Three sprung contacts, a latch and its spring share this insulating core of an XLR socket. Datum: front face x = 0, on the axis; angles clockwise from the top, seen from the front.

- Shell bore: 13.2 mm, widening 1° a side to a shoulder at x 14.3, then 14.7, widening likewise. A top block, 5 wide, 3.4 long, reaching down to 2.8 above the axis, must key it.
- Pins: 2.4 mm, 4.05 off axis at 90°, 180°, 270°.
- Contacts, from behind: barrels 4.5 × 3.1 (radial) start at x 10.5 (9.5 at 90°); jaws 1.3 deep reach 6.9 forward, mouth 2.8.
- Latch: 2.8 wide; pivot pin 1.5 × 4.8 at x 2.7, 5.4 up, needs backing. Underside 5.3 up, ending at x 24.3; stop it at 10.5° under an 80 N thumb, pressing at about x 18.
- Leaf spring: 2.8 wide, x 3.6 to 21.6, foot 1.5 below the axis.
- Rear face x 25.6; pegs 1.3 × 1.5, 5.7 off axis at 135°, 225°.
- Flame-retardant; 200,000 yearly.

Glass-filled, flame-retardant PA6 is stiff enough for the thumb load and insulates the contacts. It is injection moulded along its axis, with core pins from the rear and one slide for the top channel.

The outside follows the shell's bore with 0.1 mm of clearance a side and stops on the shoulder. The front notch, 5.2 mm wide, fits over the block. The channel then narrows to 3 mm, and the step this leaves backs the pivot pin.

Each contact's seat is 0.08 mm smaller than the barrel for 2.5 mm, a light grip; behind that it widens for easy entry. The jaw slot starts 1.9 mm deep, 0.3 mm clear of the jaws on each side. Entry holes are 2.6 mm, smaller than the jaws' mouth, so pins cannot strike its edges.

The spring lies on a flat floor. Behind it a 10.5° slope meets the latch's underside over about 2 mm, at about 11 MPa. The two peg holes run 8 mm deep to thin the solid areas.

The part in CadQuery (millimetres):

```python
"""Insert."""

import cadquery as cq
from math import cos, radians, tan

DRAFT, FINE_DRAFT = 1, 0.6  # degrees
LEAN, PLAY = 0.1, 0.1  # the draft of a low step; the clearance a side
PIN_CIRCLE, ENTRY_D = 8.1, 2.6  # for pins of 2.4
PIN_ANGLES = (90, -90, 180)  # contacts 1, 2 and 3, about X from the latch
PIN_LEADS = (1, 0, 0)  # contact 1 stands forward, so that the ground makes first and breaks last
BODY_D = 18.2
NOSE_BORE, BODY_BORE, SHOULDER_X = 13.2, 14.7, 14.3
BLOCK_L, BLOCK_W, BLOCK_Z = 3.4, 5, 2.8
PIVOT_X = 2.7
PIVOT_Z = 5.4
BELLY_Z = 5.3
HEEL_X = 24.3
HEEL_PLAY = 0.3
SWING = 10.5  # degrees; the catch is flush at 8.9 and sinks 0.2 further
INSERT_L = 25.6
CHANNEL_W, POCKET_Z, FACE_T, FACE_EDGE, FUNNEL = 3, -1.5, 1.2, 0.2, 0.4
CORE_D, CORE_CIRCLE, CORE_L, CORE_ANGLES = 1.5, 11.4, 8, (135, -135)
STRIP_T, TUBE_X, TUBE_W, TUBE_H, TUBE_R, TUBE_GRIP = 0.3, 10.5, 4.5, 3.1, 0.6, 0.08  # the width leaves the jaws room to follow a pin that is off centre
SEAT_L = 2.5
JAW_W = TUBE_H - 2 * (TUBE_R + STRIP_T)
JAW_PLAY = 0.3
JAW_SLOT_R = 0.4
LEAF_T = 0.5
LEAF_R = 2
LEAF_L = 15.5
LEAF_X = BLOCK_L + 2 * PLAY + LEAF_T + LEAF_R


def drafted(d, length, angle=DRAFT):
    """The radius that a diameter has reached after that length of draft."""
    return d / 2 + length * tan(radians(angle))


def turned(*points):
    """An outline of (x, radius), revolved about X."""
    return cq.Workplane("XY").polyline(points).close().revolve(360, (0, 0, 0), (1, 0, 0))


def around(shape, angle):
    return shape.rotate((0, 0, 0), (1, 0, 0), angle)


def rounded_rect(width, height, radius):
    return cq.Sketch().rect(width, height).vertices().fillet(radius)


def shell_bore(end, play=0):
    """The cored, stepped bore of the front shell up to x = end, as (x, radius)."""
    return [(0, NOSE_BORE / 2 - play), (SHOULDER_X, drafted(NOSE_BORE, SHOULDER_X) - play),
            (SHOULDER_X, BODY_BORE / 2 - play), (end, drafted(BODY_BORE, end - SHOULDER_X) - play)]


def insert_channel():
    """The room along the insert's top: notch for the block and the trunnion, pocket for the spring, and the slope that stops the latch."""
    step_x, end_x = LEAF_X + LEAF_L + 2 * PLAY, HEEL_X + HEEL_PLAY
    channel = cq.Workplane("XY")
    for start, end, width, floor in ((-1, BLOCK_L + PLAY, BLOCK_W + 2 * PLAY, BLOCK_Z - PLAY), (BLOCK_L + PLAY, end_x, CHANNEL_W, POCKET_Z)):
        depth = BODY_D - floor
        # Drawn at the wide top and narrowed down to the floor, which keeps the corners sharp
        channel = channel.union(
            cq.Workplane("YX", origin=((start + end) / 2, 0, BODY_D))
            .rect(2 * drafted(width, depth), 2 * drafted(end - start, depth))
            .extrude(depth, taper=DRAFT)
        )
    belly = [(x, PIVOT_Z - (PIVOT_Z - BELLY_Z) / cos(radians(SWING)) - (x - PIVOT_X) * tan(radians(SWING))) for x in (INSERT_L, step_x + LEAN)]
    slope = (
        cq.Workplane("XZ")
        .polyline([(step_x, POCKET_Z), (INSERT_L, POCKET_Z), *belly])
        .close()
        .extrude(CHANNEL_W, both=True)
    )
    return channel.cut(slope)


insert = (
    turned((0, 0), *shell_bore(INSERT_L, PLAY), (INSERT_L, 0))
    .faces("<X").edges().chamfer(FACE_EDGE)
    .cut(insert_channel())
)

# Each contact's way: a seat for its barrel, a slot for its jaws and a bore for the pin
seat = rounded_rect(TUBE_W - TUBE_GRIP, TUBE_H - TUBE_GRIP, TUBE_R + STRIP_T - TUBE_GRIP / 2)
jaw_slot = rounded_rect(JAW_W + 2 * JAW_PLAY, TUBE_W - TUBE_GRIP, JAW_SLOT_R)
for angle, ahead in zip(PIN_ANGLES, PIN_LEADS):
    seat_x = TUBE_X - ahead
    way = (
        cq.Workplane("YZ", origin=(seat_x, 0, 0))
        .placeSketch(seat)
        .extrude(SEAT_L)
        .union(
            cq.Workplane("YZ", origin=(seat_x + SEAT_L, 0, 0))
            .placeSketch(seat)
            .extrude(INSERT_L - seat_x - SEAT_L, taper=-FINE_DRAFT)
        )
        .union(
            cq.Workplane("ZY", origin=(seat_x, 0, 0))
            .placeSketch(jaw_slot)
            .extrude(seat_x - FACE_T, taper=FINE_DRAFT)
        )
        .union(
            turned((0, 0), (0, ENTRY_D / 2 + FUNNEL), (FUNNEL, ENTRY_D / 2), (FACE_T, ENTRY_D / 2),
                   (seat_x, drafted(ENTRY_D, seat_x - FACE_T, FINE_DRAFT)), (seat_x, 0))
        )
    )
    insert = insert.cut(around(way.translate((0, 0, PIN_CIRCLE / 2)), angle))

core = turned((0, 0), (0, CORE_D / 2), (-CORE_L, drafted(CORE_D, -CORE_L, FINE_DRAFT)), (-CORE_L, 0))
for angle in CORE_ANGLES:
    insert = insert.cut(around(core.translate((INSERT_L, 0, CORE_CIRCLE / 2)), angle))

result = insert
```
